- This part carries a hot resistance coil and insulates it from an earthed M8 rod through its middle.
- Datum: mid-length, on the axis.
- Coil: a spring 11 mm across, wrapped ten times at 12.5 mm pitch, with its centre line on a 40 mm circle. The wraps must not slide or touch.
- Two clamped metal bands, 12.7 mm wide and 31 mm inside, are centred 75.75 mm either side of the datum. They must not creep along.
- Length 187 mm. Both ends are clamped through 1 mm cushions, 36 mm across; beyond the outer one lies an earthed steel washer of 38 mm.
- At least 12 mm along the surface from band to washer, at 277 V.
- The coil reaches about 410 °C and gives off 346 W.
- 8,000 a year.

Porcelain stands the heat and the voltage, and here it is loaded mainly in compression. An extruded blank is turned and grooved while still soft, then fired, so everything is round or helical and nothing is threaded.

The bore is 9.5 mm, loose on the rod to allow for shrinkage. A helical groove of 5.5 mm radius holds the coil. It is cut only 3 mm into the 35 mm body, so most of each loop stands in the air. At the surface it is 9.8 mm wide and leaves 2.7 mm lands between wraps. From its floor to the bore there is 9.75 mm of porcelain.

Necks of 31 mm, 13.5 mm long, trap the bands with 0.8 mm of play. The 38 mm heads outside them are 11 mm long. With the cushion they give about 12.5 mm of surface from a band's ears to the washer. Their edges are chamfered 1 mm against chipping.

The model, in CadQuery:

```python
"""Core."""

import cadquery as cq

CORE_L, CORE_BORE, HEAD_D, HEAD_L, NECK_D, NECK_L, BODY_D = 187, 9.5, 38, 11, 31, 13.5, 35
ROOT_D, GROOVE_D, GROOVE_TURNS, WRAP_PITCH, WRAPS = 29, 11, 10.1, 12.5, 10


def make_core():
    step, radius = GROOVE_TURNS / WRAPS, (ROOT_D + GROOVE_D) / 2
    helix = cq.Wire.makeHelix(WRAP_PITCH, step * WRAP_PITCH, radius)
    groove = (
        cq.Workplane("XZ")
        .center(radius, 0)
        .circle(GROOVE_D / 2)
        .sweep(cq.Workplane(obj=helix), isFrenet=True)
    )
    head = cq.Workplane("XY").cylinder(HEAD_L, HEAD_D / 2).edges("%CIRCLE").chamfer(1)
    core = cq.Workplane("XY").cylinder(CORE_L, NECK_D / 2)
    for side in (-1, 1):
        core = core.union(head.translate((0, 0, side * (CORE_L - HEAD_L) / 2)))
    core = (
        core.union(cq.Workplane("XY").cylinder(CORE_L - 2 * (HEAD_L + NECK_L), BODY_D / 2))
        .cut(cq.Workplane("XY").cylinder(CORE_L, CORE_BORE / 2))
    )
    for wrap in range(-WRAPS // 2, WRAPS // 2):
        core = core.cut(
            groove.rotate((0, 0, 0), (0, 0, 1), wrap * step * 360)
            .translate((0, 0, wrap * step * WRAP_PITCH))
        )
    return core


result = make_core()
```
